One spring has to hold a relay's armature on its hinge edge, swing it back by 2.5° and press the moving contact: 0.5 N at rest, and 1.2 to 1.4 N when the armature travels 0.3 mm on after contact. The load current goes elsewhere. Distances are from the hinge edge. On the armature's underside, 1.5 mm below the edge, two 1.5 mm pegs stand at ±2.2 mm across, 7 mm inward; the contact's 1.5 mm shank is 16.2 mm inward. On the yoke's back, pegs of the same size stand at ±6 mm, 5.8 mm up. Between them the spring passes the armature's heel, which projects 0.2 mm, through a space 7.8 mm wide; the cover's wall is 2 mm behind the edge. The force on the hinge is set during assembly by a 2 N pull along the yoke. Air is damp, up to 85 °C; 1,000,000 a year.

Stainless 301 spring strip, 0.2 mm thick, resists damp without plating. It is stamped in a die and formed on slides.

The contact arm is 6.4 mm wide and narrows toward the contact. It bends freely for 7.85 mm beyond the armature's peg heads. Taken as a plain strip, its stiffness is about 5 N/mm, so 0.3 mm gives 1.5 N, less the give at its riveted root. At 1.4 N the bending stress is about 260 MPa on the same basis.

Behind the armature's pegs the strip narrows to 5 mm and loops round the heel, with 1.4 mm free on each side. Its inside radius of 1.2 mm is six thicknesses, which spreads the bending, and once fitted it reaches 1.7 mm behind the hinge edge.

The foot widens to 16.8 mm to reach the yoke's pegs. It has slots 2 mm long instead of round holes, and a middle hole for a pin. The pin pulls the foot with 2 N while the pegs are headed.

The program draws the free spring, with its crease, 4 mm inward, bent 9° and its loop 115°. In the relay at rest they stand at 4° and 120°. Formed to those angles, it would press the contact at rest with almost nothing instead of 0.5 N. From its free shape, fitting winds it up by 10°. Over about 11 mm of plain 5 mm strip that gives 10 N·mm, or 0.6 N at the contact, less the give at the rivets.

The part in OpenSCAD (millimetres):

```openscad
/* Leaf spring. Holds the heel on the hinge and returns the armature; the load passes it by.

Its foot has slots: it is pulled along the yoke with 2 N while the pegs are headed, which sets the force on the hinge.
The contact bears with 0.5 N on the fixed contact below it at rest, and with 1.4 N on the one above it when pulled in.
Drawn free: fitting opens its crease by 5 degrees and bends its loop 5 degrees further. */

$fn = 96;

CONTACT_Y = -6.2;
RIVET_HOLE_D = 1.6;
RIVET_EDGE = 2.4;
GAP = 0.4;
OVERTRAVEL = 0.3;
YOKE_Y = 10;
ARMATURE_T = 1.5;
HEEL = 0.2;
ARMATURE_PEG_X = 2.2;
ARMATURE_PEG_Y = -7;
// these pegs stand beside the coil, where an anvil gets behind them
YOKE_PEG_X = 6;
YOKE_PEG_Z = 5.8;
FOOT_SLOT_L = 2;
LEAF_T = 0.2;
LEAF_W = 9.2;
LEAF_R = 0.3;
LOOP_W = 5;
LOOP_ANGLE = 120;
LOOP_R = 1.2;
CONTACT_ARM_W = 6.4;
CREASE_Y = -4;
CREASE_ANGLE = 4;
// the free leaf's crease is bent so much further than fitted, its loop so much less
CREASE_PRELOAD = 5;
LOOP_PRELOAD = 5;
eps = 0.01;

// Unit vector at an angle in degrees.
function along(angle) = [cos(angle), sin(angle)];

REACH = YOKE_Y - CONTACT_Y;
SWING = (GAP + OVERTRAVEL) / REACH * 180 / PI;
KICK = LOOP_ANGLE - CREASE_ANGLE + SWING - 90;
LOOP_MID_R = LOOP_R + LEAF_T / 2;
CREASE = along(SWING) * CREASE_Y - along(SWING + 90) * (ARMATURE_T + LEAF_T / 2);
LOOP_LEG = HEEL - CREASE_Y + LOOP_MID_R * tan(LOOP_ANGLE / 2);
LOOP_CORNER = CREASE + along(SWING - CREASE_ANGLE) * LOOP_LEG;
KNEE = [LEAF_T / 2, LOOP_CORNER.y + (LOOP_CORNER.x - LEAF_T / 2) / tan(KICK)];
FOOT_Z = KNEE.y + LOOP_MID_R * tan(KICK / 2);
// So far as fitted, at rest. The free leaf keeps its foot, knee and loop corner there; its arm hangs lower by both preloads.
ARM_ANGLE = SWING + CREASE_PRELOAD + LOOP_PRELOAD;
LEG_ANGLE = SWING - CREASE_ANGLE + LOOP_PRELOAD;
FREE_LEG = HEEL - CREASE_Y + LOOP_MID_R * tan((LOOP_ANGLE - LOOP_PRELOAD) / 2);
FREE_CREASE = LOOP_CORNER - along(LEG_ANGLE) * FREE_LEG;
// x, y and corner radius
LEAF_ARM = [[RIVET_EDGE, -REACH - RIVET_EDGE, 2 * LEAF_R],
            [CONTACT_ARM_W / 2, ARMATURE_PEG_Y - RIVET_EDGE, LEAF_R],
            [LEAF_W / 2, ARMATURE_PEG_Y - RIVET_EDGE, LEAF_R],
            [LEAF_W / 2, ARMATURE_PEG_Y + RIVET_EDGE, LEAF_R],
            [LOOP_W / 2, ARMATURE_PEG_Y + RIVET_EDGE, LEAF_R]];
LEAF_FOOT = [[LOOP_W / 2, YOKE_PEG_Z - RIVET_EDGE, LEAF_R],
             [YOKE_PEG_X + RIVET_EDGE, YOKE_PEG_Z - RIVET_EDGE, LEAF_R],
             [YOKE_PEG_X + RIVET_EDGE, YOKE_PEG_Z + RIVET_EDGE, LEAF_R]];
// corner, heading before it and heading after it
BENDS = [[FREE_CREASE, ARM_ANGLE, LEG_ANGLE], [LOOP_CORNER, LEG_ANGLE, 90 + KICK], [KNEE, 90 + KICK, 90]];

function reversed(points) = [for (i = [len(points) - 1 : -1 : 0]) points[i]];

function mirrored(half) = [for (p = reversed(half)) [-p.x, p.y, p.z]];

// Arc that rounds a corner between two headings, shifted to the left by offset.
function bend(corner, before, after, radius, offset = 0) =
    let (turn = after - before,
         r = sign(turn) * radius,
         centre = corner + along(before + turn / 2 + 90) * (r / cos(turn / 2)),
         steps = ceil($fn * abs(turn) / 360))
    [for (i = [0 : steps]) centre + along(before + turn * i / steps + 90) * (offset - r)];

function heading(a, b) = atan2(b.y - a.y, b.x - a.x);

// Outline with each corner rounded to its own radius.
function rounded(points) =
    let (n = len(points))
    [for (i = [0 : n - 1])
        let (p = points[i],
             before = heading(points[(i + n - 1) % n], p),
             after = heading(p, points[(i + 1) % n]),
             turn = (after - before + 540) % 360 - 180)
        each p.z == 0 ? [[p.x, p.y]] : bend([p.x, p.y], before, before + turn, p.z)];

// Points of one side of the loop strip: its start, an arc on each bend, its end.
function loop_side(offset) = [
    FREE_CREASE - along(ARM_ANGLE) * (2 * LEAF_T) + along(ARM_ANGLE + 90) * offset,
    for (b = BENDS) each bend(b[0], b[1], b[2], LOOP_MID_R, offset),
    [LEAF_T / 2 - offset, FOOT_Z + LEAF_T]
];

module arm() {
    arm_half = concat(LEAF_ARM, [[LOOP_W / 2, CREASE_Y - LEAF_T, 0]]);
    translate([0, FREE_CREASE.x, FREE_CREASE.y])
        rotate([ARM_ANGLE, 0, 0])
            translate([0, -CREASE_Y, -LEAF_T / 2])  // turns about its crease
                difference() {
                    linear_extrude(LEAF_T)
                        polygon(rounded(concat(arm_half, mirrored(arm_half))));
                    for (p = [[0, -REACH], [-ARMATURE_PEG_X, ARMATURE_PEG_Y], [ARMATURE_PEG_X, ARMATURE_PEG_Y]])
                        translate([p.x, p.y, -eps])
                            cylinder(d = RIVET_HOLE_D, h = LEAF_T + 2 * eps);
                }
}

module loop() {
    lower = loop_side(-LEAF_T / 2);
    upper = loop_side(LEAF_T / 2);
    rotate([90, 0, 90])
        linear_extrude(LOOP_W, center = true)
            polygon(concat(lower, reversed(upper)));
}

module foot_holes() {
    for (x = [-YOKE_PEG_X, YOKE_PEG_X])
        hull()
            for (side = [-1, 1])
                translate([x, YOKE_PEG_Z + side * (FOOT_SLOT_L - RIVET_HOLE_D) / 2])
                    circle(d = RIVET_HOLE_D);
    translate([0, YOKE_PEG_Z])
        circle(d = RIVET_HOLE_D);  // for the pin that pulls it
}

module foot() {
    foot_half = concat([[LOOP_W / 2, FOOT_Z, 0]], LEAF_FOOT);
    translate([0, LEAF_T, 0])
        rotate([90, 0, 0])
            linear_extrude(LEAF_T)
                difference() {
                    polygon(rounded(concat(foot_half, mirrored(foot_half))));
                    foot_holes();
                }
}

union() {
    arm();
    loop();
    foot();
}
```
